This closes a high-voltage driver and carries its two buttons. Take the centre of the box as datum.

The box's rim is 190 x 84 mm with 5 mm corners and walls 1.6 mm thick along the sides. At x = 30 a 10 mm wide post bulges out on each side, to y = ±50. M3 screws with 7 mm washers go in at (±90, ±37) and (30, ±45). The stop button has a 16 mm neck at (30, 0) and the start button a 12 mm neck at (68, 0); their nuts leave room for a panel of up to 5 mm.

A hand may hit the stop with 100 N. A lamp on the board inside glows while there is charge, and users must see it. Nobody should be able to fit the lid the wrong way round. Ten a year.

The lamp asks for a clear lid, so I take acrylic sheet, laser cut flat. The thickness comes from the blow on the stop. Across 82 mm between the side walls, 100 N gives 100 x 82 / 4 = 2,050 N mm. A strip 84 mm wide, less the button's hole, at 3 mm thick carries that with about 20 MPa. Acrylic stands this for a moment, and 3 mm is within the nuts' reach.

The outline follows the rim and its two bulges. Since those sit off centre, the screw holes match one way round only.

Button holes are 0.3 mm over their necks, at 16.3 and 12.3 mm. The six screw holes are 3.8 mm, wide enough to take up errors in the box, and the washers spread the screws' load over the brittle sheet.

The part in build123d (millimetres):

```python
"""Lid."""

import math
from build123d import *

BOX_L = 190
BOX_W = 84
BOX_R = 5
POST, POST_OUT, POST_BLEND, LID = 10, 3, 2, 3  # the two middle posts stand so far outside the walls, to widen the stance
STOP_X, START_X = 30, 68  # they flank the stop, off centre, so that the lid fits one way round only
SCREW_HOLE = 3.8
CUT_PLAY = 0.3
STOP_D = 16
START_D = 12
CORNER_POSTS = GridLocations(BOX_L - 2 * BOX_R, BOX_W - 2 * BOX_R, 2, 2).locations
POSTS = CORNER_POSTS + [Pos(STOP_X, side * (BOX_W / 2 + POST_OUT)) for side in (1, -1)]


def box_outline():
    with BuildSketch() as shape:
        RectangleRounded(BOX_L, BOX_W, BOX_R)
        with Locations((STOP_X, 0)):
            SlotCenterToCenter(BOX_W + 2 * POST_OUT, POST, rotation=90)
        fillet(shape.vertices().filter_by(lambda v: abs(v.X - STOP_X) < POST and math.isclose(abs(v.Y), BOX_W / 2)), POST_BLEND)
    return shape.sketch


def flat_lid():
    with BuildSketch() as flat:
        add(box_outline())
        with Locations(POSTS):
            Circle(SCREW_HOLE / 2, mode=Mode.SUBTRACT)
        for x, d in ((STOP_X, STOP_D), (START_X, START_D)):
            with Locations((x, 0)):
                Circle((d + CUT_PLAY) / 2, mode=Mode.SUBTRACT)
    return flat.sketch


with BuildPart() as lid:
    extrude(flat_lid(), LID)

result = lid.part
```
